The drone's body is two flat plates 42 mm apart, held by six aluminium forks. I need the panel that closes a plain gap between two forks and keeps spray off the electronics.

Take the middle of the gap, at half height, as datum. The panel bears from outside on two flat fork faces in one plane, running from 25 to 33.4 mm on each side of the datum. Beyond that the forks curve outward. Each face has an M3 thread 29 mm out and 13 mm up. The plates reach 9.8 mm beyond the bearing plane. Non-setting sealant goes on all the joints. The panel carries no load from the airframe, and it must come off for repairs. We need 320 a year.

This is a cover with no load to carry, so it can be a flat piece routed from 2 mm phenolic laminate sheet. The sheet is cheap, doesn't corrode in spray and needs no coating.

The length is 66 mm, so each end covers 8 mm of its fork face and stops 0.4 mm before the face curves outward. The height is 41.8 mm in the 42 mm gap. That leaves 0.1 mm at top and bottom when centred, enough to slip the panel in, and the sealant fills it. The corners have a 1 mm radius.

Two 3.4 mm holes at ±29 mm, 13 mm up, take the M3 screws. Each leaves 2.3 mm of laminate to the end of the panel. The screws sit over the bearing faces, so tightening them presses the sealant and doesn't bend the sheet. At 2 mm thick the panel stays well inside the edges of the plates.

The model, in OpenSCAD:

```openscad
// Side wall, lying on its inner face: Y is up, and Z points out of the body.

$fn = 96;

CLEAR_3 = 3.4;
GAP = 42;
WALL_L = 66;
WALL_T = 2;
WALL_PLAY = 0.2;
WALL_R = 1;
WALL_SCREW = [29, 13];
WALL_HOLES = [for (side = [-1, 1]) [side * WALL_SCREW[0], WALL_SCREW[1]]];

module wall() {
    linear_extrude(WALL_T)
        difference() {
            offset(r = WALL_R)
                square([WALL_L - 2 * WALL_R, GAP - WALL_PLAY - 2 * WALL_R], center = true);
            for (p = WALL_HOLES)
                translate(p)
                    circle(d = CLEAR_3);
        }
}

wall();
```
